A crawler's caster turns on an upright pin in two ball bearings. One piece on top of the pin must keep it from dropping out. Datum: the upper bearing's top face, level with the boss round it.

- Pin: 17 mm in diameter, its top 0.1 mm above the datum; an M6 bolt with a head 10 mm across flats runs down through it.
- Bearing: inner ring 17 to 22.8 mm in diameter, turning with the pin; rubber seal and standing outer ring out to 35 mm.
- The boss is 42 mm across; stay within that.
- Pull: 470 N downward, when the crawler is lifted and the caster's magnet still holds the steel.
- Only the inner ring may be touched.
- Silt and salt water settle on top; 150 a year.

The bolt clamps this washer to the pin's top, so it turns with the caster and sits 0.1 mm above the inner ring. That gap is the swivel's end float: tightening the bolt cannot load the bearings.

When the caster is pulled down, a raised face 22.5 mm in diameter lands on the inner ring. The contact is about 170 mm², so 470 N presses with under 3 MPa. The rest of the underside is relieved by 0.3 mm and passes over the seal and the standing ring without rubbing.

The brim reaches 38 mm, past the bearing's 35 mm, so silt falls on the boss and not on the seal. Its top edge is chamfered 1 mm.

Stainless 316, turned from bar to 3 mm thick with a 6.6 mm hole, stands the sea uncoated.

CAD program (build123d, mm):

```python
"""Swivel washer. Bears on the upper bearing's inner ring alone; its brim keeps grit off the seal. z = 0 is the raised face on the pin's top, 0.1 mm above the datum; z points up."""

from build123d import *

UPPER_BEARING = (17, 35, 10, 22.8)
WASHER_D = 38
WASHER_T = 3
WASHER_RELIEF = 0.3
CLEAR = {2: 2.4, 2.5: 2.9, 3: 3.4, 4: 4.5, 5: 5.5, 6: 6.6}


def turned(points):
    """A solid about z through corners (diameter, z); a third number chamfers the corner, or rounds it if it is negative."""
    with BuildPart() as p:
        with BuildSketch(Plane.XZ) as s:
            Polygon(*[(d / 2, z) for d, z, *_ in points], align=None)
            for d, z, *edge in points:
                if edge:
                    corner = s.vertices().sort_by_distance((d / 2, z, 0))[0]
                    chamfer(corner, edge[0]) if edge[0] > 0 else fillet(corner, -edge[0])
        revolve(axis=Axis.Z)
    return p.part


ring = UPPER_BEARING[3] - 0.3

result = turned([(CLEAR[6], 0), (ring, 0), (ring, WASHER_RELIEF), (WASHER_D, WASHER_RELIEF), (WASHER_D, WASHER_T, 1), (CLEAR[6], WASHER_T)])
```
